A polished ferrule end must reach the installer clean. Design its removable cover, 300,000 a year, at the lowest cost that works.

Sizes in mm from the plug's front face:

- The ferrule is 1.249 across, with a 0.25 chamfer, and its tip stands 1.8 ahead of the face.
- Round it is a 3.1 bore in a 4.47 square nose. The ferrule's holder starts 3.15 inside.
- The ferrule floats on a spring with 4.4 N at rest; fitting the cover should not push it back.
- Nothing may touch the polished end, and trapped air must not push the cover off.
- It may stand up to 8 ahead of the face.
- Pulled off and put back with two fingers.

Grip has to come from the ferrule's side, because the end face is off limits, and it has to be gentle. Soft polyethylene does this in one moulded piece.

The bore is 1.4 mm, clear of the ferrule. Four ribs in it stand on a 1.2 mm circle, so they are 0.05 mm tight across, and the spaces between them let the air out. The aim is to fit with less than the spring's 4.4 N, which needs a trial.

A spigot 2.8 mm across enters the nose bore by 2 mm and stops 1.15 mm short of the holder. The 3.5 mm neck behind it seats on the nose face. The floor of the bore lies 2.3 mm ahead of the ferrule's tip.

A 3.8 mm head gives the fingers an edge, and the whole stands 5.4 mm ahead of the face. One core pin forms the inside, with a straight pull.

CAD program (CadQuery, mm):

```python
"""Dust cap."""

import cadquery as cq

CAP_L, CAP_HEAD_D, CAP_HEAD_L, CAP_D = 5.4, 3.8, 2.2, 3.5
CAP_SPIGOT_D, CAP_SPIGOT_L, CAP_BORE, CAP_FLOOR_X, CAP_GRIP_D = 2.8, 2, 1.4, -4.1, 1.2


def turned(*outline):
    """The solid that an outline of (x, radius) sweeps about the fibre's axis."""
    return cq.Workplane("XY").polyline(outline).close().revolve(360, (0, 0, 0), (1, 0, 0))


neck, rib_r = CAP_HEAD_L - CAP_L, 0.25
cap = turned((-CAP_L, 0), (-CAP_L, CAP_HEAD_D / 2), (neck, CAP_HEAD_D / 2), (neck + 0.3, CAP_D / 2), (0, CAP_D / 2),
             (0, CAP_SPIGOT_D / 2), (CAP_SPIGOT_L, CAP_SPIGOT_D / 2 - 0.05), (CAP_SPIGOT_L, CAP_BORE / 2 + 0.2),
             (CAP_SPIGOT_L - 0.4, CAP_BORE / 2), (CAP_FLOOR_X, CAP_BORE / 2), (CAP_FLOOR_X, 0))
cap = cap.faces("<X").edges().fillet(0.5)

# Four soft ribs, 0.05 tight across, grip the ferrule and let the air out
ribs = (
    cq.Workplane("YZ")
    .workplane(offset=CAP_FLOOR_X)
    .polarArray(CAP_GRIP_D / 2 + rib_r, 0, 360, 4)
    .circle(rib_r)
    .extrude(CAP_SPIGOT_L - 1 - CAP_FLOOR_X)
)

result = cap.union(ribs)
```
